Body of a splash-proof steering servo, between two covers. Gears lie above its deck; motor, sensor and board below. In mm: x from the output end, y from the middle, z from the servo's underside.

- Outline 40 x 20 at the upper seam (z 23.4), up to 0.3 more per side at the lower (z 2.9); a gasket in each.
- Output bush 6 x 10 x 2.5, held by its bore: x 10.5, underside z 24.35; 66 N sideways.
- Pins, 1.5 diameter: x 21 from z 17.3; x 30 from z 25.3.
- Wheel, radius 8.15, at x 21, z 20.55 to 21.75; meets the motor pinion at x 30.45; central socket in its underside, 3.3 across at the mouth, 3 at its floor, 0.3 deep.
- Hollow gear over x 30: radius 4 free to z 26.8; rests at z 27.2.
- Motor 16 x 16, front z 19, boss 4.4; two 1.5 holes in its front, at y 5.2 to each side.
- Sensor 10 x 10 x 5 below z 19, shaft upward, x 10.5; screw x 3.3.
- Board 17 x 16, x 13.2, z 8.6 to 9.4.
- Four 2 mm screws, 2.4 from the sides.
- Boot neck 5.4 x 2.8, z 4.2.
- 100,000 yearly.

Everything here is located from one deck, so I make deck and walls in one injection moulding. ABS hardly swells in the wet, which keeps the gear centres true. The deck and the walls below it are 1.2 mm, and the sides lean 0.5° for release.

The second pin stands right over the motor pinion, so a hood bridges the pinion and carries the pin on a post. The hood is open toward the wheel. That opening lets the teeth meet, and it runs on down through the deck, so the core can form the hood's roof without a slide.

The output bush sits on a hollow pedestal through which the sensor's shaft rises. 66 N pushes it sideways, so three gussets brace it. Its fourth side is cut flat to clear the wheel.

Below the deck, a cradle and two ribs hold the motor, two pips stop it turning, a fence locates the sensor, and four ledges carry the board. The screw columns stand in the corners, outside both gasket lines.

The model, in build123d:

```python
"""Middle case."""

from math import cos, radians, tan
from build123d import *

CASE_L, CASE_W, CORNER_R = 40, 20, 1
LOW_SEAM = 2.9
SEAM = 23.4
DRAFT = 0.5
LEAN = tan(radians(DRAFT))
CORE_DRAFT = 0.6  # columns, bosses and holes
CORE_LEAN = tan(radians(CORE_DRAFT))
WALL, RIB = 1.2, 1
PLAY, LEAD_IN = 0.1, 0.3
DECK, WELL_INSET, ROOM_R = 20.2, 1.7, 0.4  # the gear deck lies in a well of the middle case
LAP_Z, RIM = 23, 0.6  # the step and rim that take the cover's tongue
UNDER_DECK = DECK - WALL
FOOT = (SEAM - LOW_SEAM) * LEAN  # how far each side stands out at the lower seam
UPPER_GROOVE_W, LOWER_GROOVE_W, GROOVE_DEEP = 0.7, 0.75, 0.4
HEADROOM = 0.2  # between a groove and the face that presses its gasket, which can bulge there
LIP_INSET = WALL + PLAY - FOOT
UPPER_GROOVE = RIM + UPPER_GROOVE_W / 2
POT_SCREW_L = 6
SCREW_INSET, COLUMN_R, CLEAR_D, PILOT_D, POT_BOSS_R = 2.4, 2.3, 2.2, 1.6, 2.1
SCREW_WAIST = 12.8
SCREW_PLACES = [(x, side * (CASE_W / 2 - SCREW_INSET)) for x in (SCREW_INSET, CASE_L - SCREW_INSET) for side in (1, -1)]
USUAL, STOUT = (20, 1.25, 0.65), (25, 1.2, 0.75)
STAGES = [(10, 53, 0.3, 1.2, USUAL), (12, 48, 0.3, 1.6, USUAL), (10, 35, 0.4, 2.8, STOUT), (10, 32, 0.5, 5.2, STOUT)]
CENTRES = [module * (pinion + wheel) / 2 for pinion, wheel, module, _, _ in STAGES]
FACES = [stage[3] for stage in STAGES]
TIPS = [module * (wheel / 2 + form[2]) for _, wheel, module, _, form in STAGES]
TIP_ROOM = 0.35
OUTPUT_X = 10.5
MIDDLE_X = OUTPUT_X + CENTRES[3]
SECOND_X = MIDDLE_X + CENTRES[2]
MOTOR_X = MIDDLE_X + CENTRES[0]
FACE_GAP, END_PLAY = 0.5, 0.1
GEAR_1_Z = DECK + TIP_ROOM
GEAR_2_Z = GEAR_1_Z + FACES[0] + FACE_GAP
GEAR_3_Z = OUTPUT_Z = GEAR_2_Z + FACES[1] + FACE_GAP
PIN_PRESS = 0.01
BUSH_PRESS = 0.03
PIN_D, LONG_PIN_L, SHORT_PIN_L, PIN_TOP, PIN_BOSS_D, PIN_LEAD_IN = 1.5, 18, 10, 35.3, 3.8, 0.2
PIN_SEAT_D = PIN_D - PIN_PRESS
SPIGOT_D, SPIGOT_DEEP = 2.8, 0.3  # centres gear 1 until its pin is in
HOOD_R = 3.7
HOOD_IN = 24.8
HOOD_OVERHANG = 2.1
POST_TOP = 27.2
BUSH_BORE_D = 6
BUSH_D = 10
BUSH_L = 2.5
LOW_BUSH_Z = OUTPUT_Z
MOTOR_D = 16
MOTOR_BOSS_D = 4.4
MOTOR_BOSS_PLAY = 0.02
CRADLE_Z = 12
CRADLE_ANGLE = 110
MOTOR_PIP_Y = 5.2
MOTOR_PIP_D = 1.5
CAN_T = 0.5
POT_SIZE, POT_H, POT_EAR_T, POT_SCREW_OFF, POT_FENCE_H = 10, 5, 0.8, 7.2, 2.5
POT_SHAFT_D = 2
POT_EAR_Z = UNDER_DECK - POT_H + POT_EAR_T
POT_PILOT_END = POT_EAR_Z - POT_EAR_T + POT_SCREW_L + 0.6
BOARD_L, BOARD_W, BOARD_T, BOARD_X, BOARD_Z = 17, 16, 0.8, 13.2, 8.6
LEDGE_XS, LEDGE_REACH, GUIDE_L = (7.5, 18.5), 0.8, 0.6
BOOT_R = 0.35
BOOT_NECK = (5.4, 2.8)
BOOT_SQUEEZE = 0.4
UP = (Align.CENTER, Align.CENTER, Align.MIN)


def level(z):
    return Plane.XY.offset(z)


def outline(z, inset=0):
    """The case's outline at height z."""
    inset += (z - SEAM) * LEAN
    with BuildSketch(level(z)) as sketch:
        with Locations((CASE_L / 2, 0)):
            RectangleRounded(CASE_L - 2 * inset, CASE_W - 2 * inset, max(CORNER_R - inset, 0.3))
    return sketch.sketch


def corner_squares(z, size, radius):
    """A rounded square that reaches in by size from each corner of the case."""
    with BuildSketch(level(z)) as sketch:
        with Locations((CASE_L / 2, 0)), GridLocations(CASE_L, CASE_W, 2, 2):
            RectangleRounded(2 * size, 2 * size, radius)
    return sketch.sketch


def room(z0, z1):
    """The room from z0 up to z1 between the walls and the four corner columns."""
    inset = WALL + (z0 - SEAM) * LEAN
    with BuildPart() as body:
        with BuildSketch(level(z0)):
            with Locations((CASE_L / 2, 0)):
                Rectangle(CASE_L - 2 * inset, CASE_W - 2 * inset)
        extrude(amount=z1 - z0, taper=DRAFT)
        extrude(corner_squares(z1, SCREW_INSET + COLUMN_R, COLUMN_R), amount=z0 - z1, taper=CORE_DRAFT, mode=Mode.SUBTRACT)
        upright = [e for e in body.edges() if e.bounding_box().size.Z > (z1 - z0) / 2]
        fillet([e for e in upright if min(CASE_W / 2 - abs(e.center().Y), CASE_L / 2 - abs(e.center().X - CASE_L / 2)) < WALL + 0.2], ROOM_R)
    return body.part


def room_outline(z, inset):
    """A line that lies inset from the case's sides and passes inside the four screws."""
    grow = inset - WALL
    with BuildSketch(level(z)) as sketch:
        with Locations((CASE_L / 2, 0)):
            Rectangle(CASE_L - 2 * inset, CASE_W - 2 * inset)
        add(corner_squares(0, SCREW_INSET + COLUMN_R + grow, COLUMN_R + grow), mode=Mode.SUBTRACT)
        fillet([v for v in vertices() if min(CASE_W / 2 - abs(v.Y), CASE_L / 2 - abs(v.X - CASE_L / 2)) < inset + 0.01], max(ROOM_R - grow, ROOM_R / 2))
    return sketch.sketch


def seam_band(z, middle, width):
    """A strip along such a line, for a gasket or its groove."""
    return room_outline(z, middle - width / 2) - room_outline(z, middle + width / 2)


def turned(points, x=0, y=0, rounds=()):
    """A body of revolution about an upright axis at x, y, from (radius, height) points; rounds are (point, radius of its fillet)."""
    with BuildPart() as body:
        with BuildSketch(Plane.XZ):
            Polygon(*points, align=None)
            for corner, radius in rounds:
                fillet(vertices().sort_by_distance(corner)[0], radius)
        revolve(axis=Axis.Z)
    return Pos(x, y) * body.part


def bore(d, mouth, end, x=0, y=0, lead_in=LEAD_IN, drafted=False):
    """The room of a hole from its chamfered mouth to its end; a drafted one is d across halfway down."""
    inward = lead_in if end > mouth else -lead_in
    flare = abs(end - mouth) * CORE_LEAN / 2 if drafted else 0
    return turned([(0, mouth), (d / 2 + flare + lead_in, mouth), (d / 2 + flare, mouth + inward), (d / 2 - flare, end), (0, end)], x, y)


def hood_window():
    """The opening through which gear 1 reaches the motor pinion, and which the core passes to form the hood's roof."""
    x0, x1 = SECOND_X - HOOD_OVERHANG - 0.2, MIDDLE_X + TIPS[0] + TIP_ROOM
    with BuildPart() as window:
        with BuildSketch(level(UNDER_DECK)):
            with Locations(((x0 + x1) / 2, 0)):
                Rectangle(x1 - x0, 2 * HOOD_R + 0.4)
        extrude(amount=HOOD_IN - UNDER_DECK, taper=DRAFT)
        seat_r = (MOTOR_BOSS_D + MOTOR_BOSS_PLAY) / 2
        add(turned([(0, UNDER_DECK), (seat_r + 0.2, UNDER_DECK), (seat_r, UNDER_DECK + 0.2), (seat_r, DECK),
                    (seat_r - (HOOD_IN - DECK) * CORE_LEAN, HOOD_IN), (0, HOOD_IN)], MOTOR_X))
    return window.part


in_wall = CASE_W / 2 - WALL / 2
board_top, pot_half = BOARD_Z + BOARD_T, POT_SIZE / 2 + PLAY
with BuildPart() as gussets:
    with BuildSketch(level(DECK)):
        with Locations((OUTPUT_X, 0)):
            Rectangle(WALL, CASE_W - 2 * WALL)
            Rectangle(OUTPUT_X - WALL, WALL, align=(Align.MAX, Align.CENTER))
    extrude(amount=LOW_BUSH_Z - DECK, taper=CORE_DRAFT)
    knee = LAP_Z - HEADROOM - GROOVE_DEEP
    add(turned([(0, DECK), (OUTPUT_X, DECK), (OUTPUT_X, knee), (in_wall - WALL, knee), (BUSH_D / 2 - RIB, LOW_BUSH_Z), (0, LOW_BUSH_Z)], OUTPUT_X), mode=Mode.INTERSECT)
with BuildPart() as pedestal:
    r, tip = (BUSH_BORE_D + BUSH_PRESS) / 2, LOW_BUSH_Z + BUSH_L - END_PLAY
    add(turned([(0, DECK), (r + (LOW_BUSH_Z - DECK) * CORE_LEAN, DECK), (r, LOW_BUSH_Z), (r, tip - 0.2), (r - 0.2, tip), (0, tip)], OUTPUT_X))
    with BuildSketch(level(DECK)):
        with Locations((MIDDLE_X - TIPS[0] - LEAD_IN, 0)):
            Rectangle(BUSH_D, BUSH_D, align=(Align.MAX, Align.CENTER))
    extrude(amount=tip - DECK, taper=DRAFT, mode=Mode.INTERSECT)

with BuildPart() as case:
    extrude(outline(LOW_SEAM), amount=SEAM - LOW_SEAM, taper=DRAFT)

    # The notch in which the bottom cover squeezes the boot onto the lead
    with BuildSketch(Plane.YZ):
        with Locations((0, LOW_SEAM)):
            RectangleRounded(BOOT_NECK[0] - BOOT_SQUEEZE, 2 * (BOOT_NECK[1] - BOOT_SQUEEZE), BOOT_R)
    extrude(amount=WALL + RIB, both=True, mode=Mode.SUBTRACT)

    # The step inside the rim with its gasket groove, the well down to the deck, the room under it, and the rebate on the lower gasket
    extrude(outline(SEAM, RIM), amount=LAP_Z - SEAM, mode=Mode.SUBTRACT)
    extrude(room_outline(LAP_Z, RIM), amount=-HEADROOM, mode=Mode.SUBTRACT)
    extrude(seam_band(LAP_Z - HEADROOM, UPPER_GROOVE, UPPER_GROOVE_W), amount=-GROOVE_DEEP, mode=Mode.SUBTRACT)
    extrude(room_outline(LAP_Z, WELL_INSET), amount=DECK - LAP_Z, mode=Mode.SUBTRACT)
    with Locations((MIDDLE_X, 0, DECK)):
        Cylinder(TIPS[0] + LEAD_IN, LAP_Z - DECK, align=UP, mode=Mode.SUBTRACT)
    add(room(LOW_SEAM, UNDER_DECK), mode=Mode.SUBTRACT)
    extrude(room_outline(LOW_SEAM, LIP_INSET - LOWER_GROOVE_W), amount=HEADROOM, mode=Mode.SUBTRACT)

    def side_ribs(x, y, foot):
        """A pair of ribs on the long walls, in to y and down to foot."""
        with BuildSketch(level(UNDER_DECK)) as ribs:
            with Locations((x, (y + in_wall) / 2), (x, -(y + in_wall) / 2)):
                Rectangle(WALL, in_wall - y)
        return extrude(ribs.sketch, amount=foot - UNDER_DECK, taper=DRAFT, mode=Mode.PRIVATE)

    # Motor cradle, tied to the walls, and a rib on each side of the can
    cradle_r = MOTOR_D / 2 + PLAY
    web_x = -(cradle_r + WALL / 2) * cos(radians(CRADLE_ANGLE / 2))
    with BuildSketch(level(UNDER_DECK)):
        with Locations((MOTOR_X, 0)):
            Circle(cradle_r + WALL)
            with Locations((web_x, 0)):
                Rectangle(WALL, 2 * in_wall)
            Circle(cradle_r, mode=Mode.SUBTRACT)
            with Locations((web_x + WALL / 2, 0)):
                Rectangle(MOTOR_D, CASE_W, align=(Align.MIN, Align.CENTER), mode=Mode.SUBTRACT)
    extrude(amount=CRADLE_Z - UNDER_DECK, taper=CORE_DRAFT)
    add(side_ribs(MOTOR_X, cradle_r, CRADLE_Z))

    # Four ledges with guides, and two end stops, for the board
    for x in LEDGE_XS:
        add(side_ribs(x, BOARD_W / 2 - LEDGE_REACH - 0.1, board_top))
        add(side_ribs(x, BOARD_W / 2 + PLAY / 2, BOARD_Z - GUIDE_L))
    add(side_ribs(BOARD_X + BOARD_L / 2 + (PLAY + WALL) / 2, BOARD_W / 2 - 2 * LEDGE_REACH, BOARD_Z - GUIDE_L))

    # Fence and screw boss for the potentiometer, and the middle pin's boss with the spigot for gear 1
    with BuildSketch(level(UNDER_DECK)):
        with Locations((OUTPUT_X + pot_half, 0)):
            with Locations((RIB, 0)):
                Rectangle(pot_half + RIB + 1, 2 * (pot_half + RIB), align=(Align.MAX, Align.CENTER))
            Rectangle(POT_SIZE, 2 * pot_half, align=(Align.MAX, Align.CENTER), mode=Mode.SUBTRACT)
    extrude(amount=-POT_FENCE_H)
    mouth = case.edges().filter_by_position(Axis.Z, UNDER_DECK - POT_FENCE_H - 0.01, UNDER_DECK - POT_FENCE_H + 0.01)
    chamfer([e for e in mouth if abs(e.center().Y) < pot_half + 0.01 and e.center().X < OUTPUT_X + pot_half + 0.01], LEAD_IN)
    screw_x = OUTPUT_X - POT_SCREW_OFF
    with BuildSketch(level(UNDER_DECK)):
        with Locations((screw_x, 0)):
            Circle(POT_BOSS_R)
            Rectangle(screw_x - WALL / 2, 2 * POT_BOSS_R, align=(Align.MAX, Align.CENTER))
    extrude(amount=POT_EAR_Z - UNDER_DECK, taper=CORE_DRAFT)
    with Locations((screw_x, 0, DECK)):
        Cone(PILOT_D / 2 + WALL, PILOT_D / 2 + RIB / 2, POT_PILOT_END + RIB - DECK, align=UP)
    with Locations((MIDDLE_X, 0, PIN_TOP - LONG_PIN_L - RIB)):
        Cylinder(PIN_BOSS_D / 2, DECK - PIN_TOP + LONG_PIN_L + RIB, align=UP)
    spigot_top = GEAR_1_Z + SPIGOT_DEEP - END_PLAY / 2
    with Locations((MIDDLE_X, 0, DECK)):
        Cone((SPIGOT_D + spigot_top - DECK) / 2, SPIGOT_D / 2, spigot_top - DECK, align=UP)
    add(turned([(0, UNDER_DECK), (cradle_r, UNDER_DECK), (cradle_r + (UNDER_DECK - CRADLE_Z - LEAD_IN) * CORE_LEAN, CRADLE_Z + LEAD_IN),
                (cradle_r + LEAD_IN, CRADLE_Z), (0, CRADLE_Z)], MOTOR_X), mode=Mode.SUBTRACT)

    # Two pips enter the motor's front face and keep it from turning
    with Locations((MOTOR_X, 0, UNDER_DECK - CAN_T)), GridLocations(0, 2 * MOTOR_PIP_Y, 1, 2):
        Cone(MOTOR_PIP_D / 2 - 2 * PLAY, MOTOR_PIP_D / 2 - PLAY, CAN_T, align=UP)

    # The lower bush's pedestal, flat toward gear 1, and the three gussets that brace it and on which the bush seats
    add(pedestal.part)
    add(gussets.part)
    add(bore(POT_SHAFT_D + 0.25, UNDER_DECK, tip, OUTPUT_X, drafted=True), mode=Mode.SUBTRACT)

    # Hood over the motor pinion, with the post of the short pin
    with BuildSketch(level(DECK)):
        with Locations((SECOND_X, 0)):
            Circle(HOOD_R)
            with Locations((-HOOD_OVERHANG, 0)):
                Rectangle(HOOD_R, 2 * HOOD_R, align=(Align.MAX, Align.CENTER), mode=Mode.SUBTRACT)
    extrude(amount=HOOD_IN + WALL - DECK, taper=CORE_DRAFT)
    with Locations((SECOND_X, 0, HOOD_IN)):
        Cylinder(PIN_BOSS_D / 2, POST_TOP - HOOD_IN, align=UP)
    add(hood_window(), mode=Mode.SUBTRACT)

    # The potentiometer screw's pilot, blind seats into which the two pins are pressed home, and the case screws' holes
    add(bore(PILOT_D, POT_EAR_Z, POT_PILOT_END, screw_x, drafted=True), mode=Mode.SUBTRACT)
    add(bore(PIN_SEAT_D, spigot_top, PIN_TOP - LONG_PIN_L, MIDDLE_X, lead_in=PIN_LEAD_IN), mode=Mode.SUBTRACT)
    add(bore(PIN_SEAT_D, POST_TOP, PIN_TOP - SHORT_PIN_L, SECOND_X, lead_in=PIN_LEAD_IN), mode=Mode.SUBTRACT)
    wide = CLEAR_D / 2 + (LAP_Z - SCREW_WAIST) * CORE_LEAN
    for x, y in SCREW_PLACES:
        add(turned([(0, LOW_SEAM), (wide, LOW_SEAM), (CLEAR_D / 2, SCREW_WAIST), (wide, LAP_Z), (0, LAP_Z)], x, y), mode=Mode.SUBTRACT)

result = case.part
```
